- Joins two AA cells in series at one end of a toy's battery bay; 400,000 a year.
- The cells stand side by side, 15.6 mm apart. One offers its plus nub. The other needs a coil spring, 4.5 mm outside and 0.45 mm wire, which must stay on this contact when cells are changed.
- The ABS bay has a slot for it, 27.8 mm long and 0.53 mm wide, starting 4.2 mm below the cells' axes.
- Midway, a 3.2 mm wide hole leads through the bay's floor, whose far face is 8.9 mm below the axes.
- Current: 0.5 A, briefly 0.85 A. Spring force: about 6 N.
- Cells get changed roughly, and damp air must not spoil the contact.

Two cells and one spring on a single strip: at this volume that is a stamping. I use 0.4 mm DC01 steel, which draws and folds well, with nickel plating against rust. The current is small for such a section.

The plate is 27.6 × 8.4 mm and slides into its slot, with rounded lower corners as a lead-in.

Two eyelets, 15.6 mm apart, are drawn 0.8 mm high. Their outside is 3.64 mm, just over the spring's 3.6 mm inside. On one, the spring is pushed on and the eyelet spread to crimp it; the other stands forward to meet the plus nub. Since both are alike, the same contact serves at either end of the bay.

A 2.4 mm tag passes through the hole in the floor and is folded over behind it, 0.05 mm clear. That holds the plate when cells are pulled out, without screws or glue. No lead is soldered here, so the tag is short and has no hole.

The model, in build123d:

```python
"""Bridge contact."""

import math
from build123d import *

def sin(degrees):
    return math.sin(math.radians(degrees))


def cos(degrees):
    return math.cos(math.radians(degrees))


def tan(degrees):
    return math.tan(math.radians(degrees))


THIN = 1.5  # the bay's floor
PIN_DRAFT = 0.6  # degrees, unless a call says otherwise; all here say 0
PRESS = 0.04  # on the diameter: eyelet over the spring's inside
CELL_PITCH = 15.6
CELL_Y = 23
BAY_FLOOR = 15.6
CONTACT_T, CONTACT_H, CONTACT_W, EYELET_H = 0.4, 8.4, 12, 0.8
TAG_W, TAG_BEND, TAG_TAIL, TAG_HOLE = 2.4, 0.2, {"end": 3.4, "bridge": 1.6}, (2.3, 1)  # hole: along the tail, diameter
TAG_FOLD = BAY_FLOOR - THIN - 0.05 - CELL_Y
CELL_SPRING_D = 4.5
CELL_SPRING_WIRE = 0.45
EYELET_D = CELL_SPRING_D - 2 * CELL_SPRING_WIRE + PRESS
AXES = {"X": lambda u, v, t: (t, u, v), "Y": lambda u, v, t: (u, t, v), "Z": lambda u, v, t: (u, v, t)}


def both(corners):
    """A whole outline from its half at +x."""
    return [*corners, *((-c[0], *c[1:]) for c in reversed(corners) if c[0])]


def outline(corners, grow, place):
    """A closed wire through corners (u, v, radius), offset outward by grow."""
    points = [Vector(c[0], c[1]) for c in corners]
    turn = math.copysign(1, sum(p.cross(q).Z for p, q in zip(points, points[1:] + points[:1])))
    runs = []
    for i, p in enumerate(points):
        a, b = (p - points[i - 1]).normalized(), (points[(i + 1) % len(points)] - p).normalized()
        out_a, out_b, bend = Vector(a.Y, -a.X) * turn, Vector(b.Y, -b.X) * turn, a.cross(b).Z * turn
        tip = p + (out_a + out_b) * (grow / (1 + a.dot(b)))
        if len(corners[i]) > 2 and corners[i][2]:
            r = max(corners[i][2] + grow * math.copysign(1, bend), 0.1)
            leg = r * abs(bend) / (1 + a.dot(b))
            centre = tip - a * leg - out_a * math.copysign(r, bend)
            runs.append([tip - a * leg, centre + (tip - centre).normalized() * r, tip + b * leg])
        else:
            runs.append([tip])
    edges = []
    for run, following in zip(runs, runs[1:] + runs[:1]):
        if len(run) == 3:
            edges.append(Edge.make_three_point_arc(*(place(p.X, p.Y) for p in run)))
        if (following[0] - run[-1]).length > 1e-6:
            edges.append(Edge.make_line(place(run[-1].X, run[-1].Y), place(following[0].X, following[0].Y)))
    return Wire(edges)


def prism(corners, a, b, draft=PIN_DRAFT, grow=0, along="Y"):
    """An outline drawn at a and extruded to b, narrowing by its draft."""
    start = outline(corners, grow, lambda u, v: AXES[along](u, v, a))
    if not draft:
        return Solid.extrude(Face(start), AXES[along](0, 0, b - a))
    return Solid.make_loft([start, outline(corners, grow - abs(b - a) * tan(draft), lambda u, v: AXES[along](u, v, b))], ruled=True)


def peg(u, v, d, a, b, draft=PIN_DRAFT, along="Y"):
    """A round pin or hole of diameter d at a that narrows toward b by its draft."""
    plane = Plane(AXES[along](u, v, a), x_dir=AXES[along](cos(40), sin(40), 0), z_dir=AXES[along](0, 0, b - a))
    if not draft:
        return Solid.make_cylinder(d / 2, abs(b - a), plane)
    return Solid.make_cone(d / 2, d / 2 - abs(b - a) * tan(draft), abs(b - a), plane)


CONTACT_KINDS = {"end": (CONTACT_W, [0]), "bridge": (CONTACT_W + CELL_PITCH, [-CELL_PITCH / 2, CELL_PITCH / 2])}  # length, eyelets


def contact_outline(length, tip):
    """A contact plate in the flat, whose tag ends at tip, with its lower corners rounded as a lead-in."""
    half, high = length / 2, CONTACT_H / 2
    return both([(TAG_W / 2, tip), (TAG_W / 2, -high, 0.3), (half, -high, 1), (half, high, 1)])


def flat_tag(along):
    """Where a point of the folded tail lies before folding."""
    return TAG_FOLD + TAG_BEND - (TAG_BEND + CONTACT_T / 2) * math.pi / 2 - along


kind = "bridge"
folded = True

length, eyelets = CONTACT_KINDS[kind]
root = -CONTACT_T - TAG_BEND
with BuildPart() as plate:
    add(prism(contact_outline(length, TAG_FOLD + 1 if folded else flat_tag(TAG_TAIL[kind])), -CONTACT_T, 0, 0, along="Z"))
    add([peg(x, 0, EYELET_D, 0, EYELET_H, 0, "Z") for x in eyelets])
    add([peg(x, 0, EYELET_D - CONTACT_T, -1, EYELET_H + 1, 0, "Z") for x in eyelets], mode=Mode.SUBTRACT)
    if folded:
        tail = [(TAG_FOLD + 1, 0), (TAG_FOLD - CONTACT_T, 0, -root), (TAG_FOLD - CONTACT_T, root - TAG_TAIL[kind]), (TAG_FOLD, root - TAG_TAIL[kind]), (TAG_FOLD, -CONTACT_T, TAG_BEND), (TAG_FOLD + 1, -CONTACT_T)]
        add(prism(tail, -TAG_W / 2, TAG_W / 2, 0, along="X"))
    if kind == "end":
        along, d = TAG_HOLE
        add(peg(0, root - along, d, TAG_FOLD + 1, TAG_FOLD - 1, 0) if folded else peg(0, flat_tag(along), d, 1, -1, 0, "Z"), mode=Mode.SUBTRACT)

result = plate.part
```
